The wave generator of a small reducer slides onto the end of a keyed 8 mm shaft. This part lets one screw in the shaft's end hold it there.

Measured from the shaft's end face:
- The generator's hub stands 0.5 mm proud. Its bore is 8 mm, with a 3 mm wide keyway that reaches 5.4 mm from the axis.
- The shaft has an M3 thread in its centre.
- The reducer's output has a recess of 13.5 mm diameter over this place, whose floor lies 5 mm away. It turns at another speed, so nothing may touch it, screw head included.
- The generator pushes with 45 N along the shaft, either way, at up to 5,100 rpm.
- 300 a year are needed.

The screw must press on the hub and not on the shaft, so the clamping has to bridge an 8 mm bore. A flat disc does that. It is laser-cut from 1.5 mm DC01 sheet and zinc-plated.

Its diameter lies between two limits. It has to reach past the keyway, 5.4 mm from the axis, to find an unbroken ring of hub and keep the key in. It also has to turn freely in a 13.5 mm recess. At 12 mm it covers the keyway's corners by 0.4 mm and clears the recess by 0.75 mm all round.

Height is tight too. The disc ends 2 mm above the shaft, and an M3 button head adds 1.65 mm, which leaves 1.35 mm to the recess's floor. The hole is 3.2 mm, close on the screw, so the disc stays central at speed. Bearing pressure from 45 N on about 58 mm² of hub is under 1 MPa.

CAD program (build123d, mm):

```python
"""End washer. Its underside, z = 0, lies on the generator's hub, 0.5 mm beyond the shaft's end face; z points away from the shaft."""

from math import acos, atan2, copysign, cos, hypot, pi, sin
from typing import NamedTuple
from build123d import *

def facing(way, x=0, y=0, z=0):
    """The plane of a face through (x, y, z) that looks this way."""
    normal = [int(way[0] + "1") * (way[1] == k) for k in "XYZ"]
    return Plane((x, y, z), x_dir=(0, normal[0], 0) if way[1] == "X" else (1, 0, 0), z_dir=normal)


def up(z=0):
    return facing("+Z", z=z)


def arcs_round(circles):
    """Start, middle and end of each arc of a band laid anticlockwise round circles (x, y, r); r < 0 is a hollow."""
    leaving = [atan2(v - y, u - x) - acos((r - s) / hypot(u - x, v - y))
               for (x, y, r), (u, v, s) in zip(circles, [*circles[1:], circles[0]])]
    arcs = []
    for k, (x, y, r) in enumerate(circles):
        sweep = (leaving[k] - leaving[k - 1]) % copysign(2 * pi, r)
        arcs.append([(x + r * cos(leaving[k] - t * sweep), y + r * sin(leaving[k] - t * sweep)) for t in (1, 0.5, 0)])
    return arcs


def outline(circles, plane=Plane.XY):
    """A sketch of tangent lines and arcs round these circles."""
    with BuildSketch(plane) as sketch:
        if len(circles) == 1:
            with Locations(circles[0][:2]):
                Circle(circles[0][2])
        else:
            arcs = arcs_round(circles)
            with BuildLine():
                for k, arc in enumerate(arcs):
                    Line(arcs[k - 1][2], arc[0])
                    ThreePointArc(*arc)
            make_face()
    return sketch.sketch


def polygon(points, plane=Plane.XY):
    """A sketch through (x, y); a third number chamfers that corner, or rounds it if negative."""
    with BuildSketch(plane) as sketch:
        with BuildLine():
            Polyline(*(p[:2] for p in points), close=True)
        make_face()
        for x, y, edge in (p for p in points if len(p) == 3):
            corner = sketch.vertices().sort_by_distance((x, y, 0))[0]
            chamfer(corner, edge) if edge > 0 else fillet(corner, -edge)
    return sketch.sketch


def turned(points, plane=Plane.XY, mode=Mode.ADD):
    """Revolves a half section (r, z) about the plane's normal."""
    revolve(polygon(points, Plane(plane.origin, plane.x_dir, -plane.y_dir)), Axis(plane.origin, plane.z_dir), mode=mode)


def pilot_hole(cut):
    """Diameter and depth of what is drilled for a tap or reamer."""
    d, beyond = (cut.d - cut.pitch, 3 * cut.pitch) if cut.kind == "tap" else (cut.d - 0.2, 1)
    return round(d + 0.001, 1), cut.depth + (0 if cut.through else beyond)


def machine(cuts):
    """Takes these features out of the part that is being built."""
    for cut in cuts:
        r = cut.d / 2
        with BuildPart(mode=Mode.PRIVATE) as tool:
            if cut.circles:
                extrude(outline(cut.circles, up(-cut.depth)), cut.depth + cut.rise)
            elif cut.kind == "seat":
                turned([(0, -cut.depth), (r, -cut.depth), (r, -cut.lead), (r + cut.lead, 0), (0, 0)])
            elif cut.kind in ("tap", "ream") and not cut.through:
                d, depth = pilot_hole(cut)
                turned([(0, -depth), (d / 2, -depth), (d / 2, -cut.depth), (r, -cut.depth), (r, 0), (0, 0)])
            else:
                turned([(0, -cut.depth), (r, -cut.depth), (r, cut.rise), (0, cut.rise)])
        add([tool.part.moved(cut.at.location * Pos(*place)) for place in cut.spots], mode=Mode.SUBTRACT)


def holes(d, spots):
    return [[(x, y, d / 2)] for x, y in spots]


class Plate(NamedTuple):
    """A flat piece: its outline and openings as cut, and what is machined after."""
    thickness: float
    edge: list
    openings: list = ()
    cuts: list = ()


RIM_T = 1.5
END_WASHER_D = 12
PULLEY_RIM = Plate(RIM_T, [(0, 0, 13.5)], holes(3.2, [(0, 0)]))
END_WASHER = Plate(RIM_T, [(0, 0, END_WASHER_D / 2)], PULLEY_RIM.openings)
flat = END_WASHER

with BuildPart() as part:
    with BuildSketch():
        add(outline(flat.edge))
        for opening in flat.openings:
            add(outline(opening), mode=Mode.SUBTRACT)
    extrude(amount=flat.thickness)
    machine(flat.cuts)

result = part.part
```
